Two finger nuts clamp the swinging rear plate of a field camera. Each runs on an M3 x 0.5 stud that stands 6 mm above the plate. Measured from the stud's axis and the plate's top, a wooden wall comes down when the camera folds: its near face is 6.5 mm from the axis, and it stops 7.5 mm above the plate. To keep the back from turning when it is handled, each nut must press with 120 N, tightened by thumb and finger, without a tool and in the cold. That makes 400 nuts a year.

The wall limits the radius to 6.5 mm, so the head is 12 mm across. Pressing with 120 N on M3 takes about 0.2 x 3 x 120 = 72 N mm, or 12 N at the rim, which thumb and finger manage. Twenty-four milled flutes give the grip.

A head lying on the plate would be hard to grasp. A neck 7.5 mm across lifts it by 4 mm and carries the pressure, and the head adds 5.5 mm. A thread through the full 9.5 mm would be longer than the stud, so a dish 9 mm wide and 4 mm deep leaves 5.5 mm of thread. The stud's end then shows 0.5 mm inside the dish, below the rim. I turn and tap the nut from free-cutting brass bar, then chrome it.

CAD program (OpenSCAD, mm):

```openscad
// Swing nut.

$fn = 96;

STUD_D = 3;
SWING_NUT_D = 12;
SWING_NUT_H = 5.5;
SWING_NUT_NECK = [7.5, 4];      // diameter, height
SWING_NUT_DISH = [9, 4];        // diameter, depth
SWING_NUT_FLUTES = [24, 1.5];   // count, diameter
EDGE = 0.4;
FLUTE_DEEP = 0.3;

eps = 0.01;

module head(d, h) {
    hull() {
        cylinder(d = d - 2 * EDGE, h = h);
        translate([0, 0, EDGE])
            cylinder(d = d, h = h - 2 * EDGE);
    }
}

module grooves(d, h, flutes) {
    for (i = [0 : flutes[0] - 1])
        rotate((i + 0.5) * 360 / flutes[0])
            translate([(d + flutes[1]) / 2 - FLUTE_DEEP, 0, -eps])
                cylinder(d = flutes[1], h = h + 2 * eps);
}

module knob(bore, d, h, flutes, neck, dish) {
    low = neck[1];

    difference() {
        union() {
            cylinder(d = neck[0], h = low + eps);
            translate([0, 0, low])
                head(d, h);
        }

        translate([0, 0, low])
            grooves(d, h, flutes);

        // recess
        translate([0, 0, low + h - dish[1]])
            cylinder(d = dish[0], h = dish[1] + eps);

        // bore
        translate([0, 0, -eps])
            cylinder(d = bore, h = low + h + 2 * eps);
    }
}

knob(
    STUD_D,
    d = SWING_NUT_D,
    h = SWING_NUT_H,
    flutes = SWING_NUT_FLUTES,
    neck = SWING_NUT_NECK,
    dish = SWING_NUT_DISH
);
```
